A vacuum gripper for sheet blanks hangs on two parallel beams, and this is one of them. With its middle as datum, a plate is screwed to its top with M8 screws at ±105 mm. Seven cross bars, 30 mm wide and 175 mm apart, hang under it from −525 to +525 mm, each on one M8 screw; in a hard swing each loads the beam with about 80 N. An ejector block of 3.4 kg and a bracket, 1.6 kg with its air regulator, also sit on top of one of the two beams, centred 256 and 450 mm from the middle on the same half, and users will want to shift things to suit other blanks. The gripper counts against the robot's payload, and sags of more than 1 mm would upset the cups. At two per gripper, 3,000 are needed a year.

Things that must shift call for slots, not holes. A 40 × 40 profile with a slot 8 in each side takes M8 slot nuts anywhere, on top for the plate and below for the bars. So the beam needs no drilling, and both beams are the same.

It is 1,080 long, which ends flush with the outermost bars: 2 × (525 + 15).

Beyond the plate's screws it is a cantilever. Three bars of 80 N each, 70, 245 and 420 mm out, make 59 Nm. On a section modulus of about 7 cm³ that is 8 MPa, and the outermost bar sinks by some 0.3 mm.

One beam also carries the ejector block and the bracket, 151 and 345 mm out. A bar with its cups weighs 1.9 kg, half of it on each beam, so 80 N means less than 90 N per kg. The two then add at most 306 N and 144 N, or 96 Nm. The beam's own overhang, 435 mm long and 1.04 kg, adds at most 94 N at its middle, or 20 Nm. That makes 175 Nm and 25 MPa, and the outermost bar sinks by 0.8 mm at most, still within the 1 mm.

Stock profile in 6063-T6 is light, at about 2.4 kg/m, and needs no die of our own. It is sawn to length, its ends are deburred by hand, and it is anodised.

CAD program (build123d, mm):

```python
"""Beam, drawn standing: its length runs along z, with its middle at z = 0. Its four sides are alike, and any can be the top."""

from build123d import *

BEAM = 40
BAR = 30
BEAM_LENGTH = 1080


def slot_outline(size):
    """Slot 8 in the face at +y."""
    face, lip, half, floor = size / 2, size / 2 - (2.2 if size == BAR else 4.3), 8.25 if size == BAR else 10, size / 2 - (9 if size == BAR else 12.3)
    side = [(4.1, face + 1), (4.1, lip), (half, lip), (half, half + 2.8), (floor - 2.8, floor)]
    return [*side, *[(-u, v) for u, v in side[::-1]]]


def bar_section(size):
    with BuildSketch() as section:
        RectangleRounded(size, size, 2)
        with PolarLocations(0, 4):
            Polygon(*slot_outline(size)[::-1], align=None, mode=Mode.SUBTRACT)
        Circle(3.4, mode=Mode.SUBTRACT)
    return section.sketch


with BuildPart() as part:
    extrude(bar_section(BEAM), BEAM_LENGTH / 2, both=True)

result = part.part
```
